The rear of each large joint in a robot arm is open, so that its drive board can be fitted. We need a removable ring that closes this opening together with a plastic disc.

- The housing's rear face is 116 mm outside, with a 97 mm bore 7 mm deep. All positions are from this face and its axis.
- Four M3 threads, 6 mm deep, lie on a 104 mm circle at 45° to the main axes.
- The disc is 93.6 mm across and 2.8 mm thick at its edge. It is bonded in, and its edge should end flush with the ring.
- Keep out dust and wiping water, using an O-ring of 94 x 1.5 mm.
- People brush against it, so no sharp rim, and no screw heads that catch.
- It comes off whenever the board is serviced.
- Three in each robot, 150 a year.

A thin round ring with a seal groove is lathe work. It is turned from thick 6061-T6 tube, which wastes less than bar; the screw seats are then counterbored and two threads tapped on a mill, and the ring is painted on its slope and rim only. The spigot has just 0.05 mm of room all round, which a coat of paint would fill, so it is masked together with its groove; the two threads are plugged.

A 96.9 mm spigot, 4 mm long, centres it in the housing. The groove's floor is at 94.5 mm, which leaves 1.25 mm for the 1.5 mm cord and squeezes it by 17%. Inside the groove, 1.95 mm of wall remains.

The outer face slopes from 1.8 mm thick at the rim to 4 mm at the disc, so a hand slides over it. Left as turned, the rim's outer corner would be sharp, which the brief forbids, so it is rounded to 1 mm. The disc sits in a 94 mm recess on a ledge 1.7 mm wide, flush with the ring's highest edge.

The M3 button heads sink into 6 mm counterbores with 1.6 mm of metal left under them; only their rounded tops stand out of the slope, by about 0.4 mm. An M3 x 6 screw then has 4.4 mm of thread in the housing.

With its screws out, the ring gives no grip: its rim is flush with the housing, and the O-ring holds it. So it has two M3 threads right through, on the 104 mm circle at 0° and 180°. Two of its own screws, driven in there, press on the housing's face and lift the ring by about 2 mm, which lets fingernails in under its rim.

The part in CadQuery (millimetres):

```python
"""Large cap ring. The housing's rear face lies at z = -61, and the ring's outside faces -z."""

import cadquery as cq


class LARGE:
    """Module of J1 to J3. z runs toward the output, from the axis of the branch, which points along +x."""
    d, tail = 116, -61
    cap_bore, cap_pcd, cap_m = 94, 104, 3
    cap_edge, cap_high, cap_floor = 1.8, 4, 1.6
    rim_bore = 97


SEAL_STRETCH = 0.5  # a groove's floor is this much over its O-ring's bore
CAP_CORD, CAP_GROOVE, CAP_SPIGOT, CAP_WALL = 1.5, 2, 4, 3.2  # cap seal, squeezed 17%
CAP_LEDGE = 1.2
CAP_ROUND = 1  # radius of the rim's outer corner, which people brush against
CLEAR = {2.5: 2.9, 3: 3.4, 4: 4.5, 5: 5.5, 6: 6.6, 8: 9}
BUTTON_HEAD = {2.5: (4.7, 1.4, 1.5), 3: (5.7, 1.65, 2), 4: (7.6, 2.2, 2.5), 5: (9.5, 2.75, 3), 6: (10.5, 3.3, 4), 8: (14, 4.4, 5)}  # ISO 7380

j = LARGE
cap_inside = j.rim_bore - 2 * CAP_WALL
cap_seal = j.rim_bore - 2 * CAP_CORD
spigot = j.rim_bore - 0.1
cap_counterbore = BUTTON_HEAD[j.cap_m][0] + 0.3

# corners as (diameter, z)
cap_outline = [
    (spigot, j.tail + CAP_SPIGOT), (spigot, j.tail), (j.d, j.tail), (j.d, j.tail - j.cap_edge),
    (j.cap_bore + 1, j.tail - j.cap_high), (j.cap_bore, j.tail - j.cap_high), (j.cap_bore, j.tail - CAP_LEDGE),
    (cap_inside, j.tail - CAP_LEDGE), (cap_inside, j.tail + CAP_SPIGOT)]

part = (
    cq.Workplane("XZ")
    .polyline([(d / 2, z) for d, z in cap_outline]).close()
    .revolve(360, (0, 0), (0, 1))
    .faces(">Z").edges().chamfer(0.3)
    .edges(cq.selectors.RadiusNthSelector(-1)).edges("<Z").fillet(CAP_ROUND)
)

cap_groove = (
    cq.Workplane("XY", origin=(0, 0, j.tail + 1))
    .circle(j.rim_bore / 2).circle((cap_seal + SEAL_STRETCH) / 2)
    .extrude(CAP_GROOVE)
)
part = part.cut(cap_groove)

outside = cq.Workplane(cq.Plane(origin=(0, 0, j.tail - j.cap_high), xDir=(1, 0, 0), normal=(0, 0, -1)))
part = (
    part.copyWorkplane(outside)
    .polarArray(j.cap_pcd / 2, 45, 360, 4)
    .cboreHole(CLEAR[j.cap_m], cap_counterbore, j.cap_high - j.cap_floor, j.cap_high)
)

# Two threads, in which the ring's own screws push it off the housing.
part = (
    part.copyWorkplane(outside)
    .polarArray(j.cap_pcd / 2, 0, 360, 2)
    .hole(j.cap_m, j.cap_high)
)

result = part
```
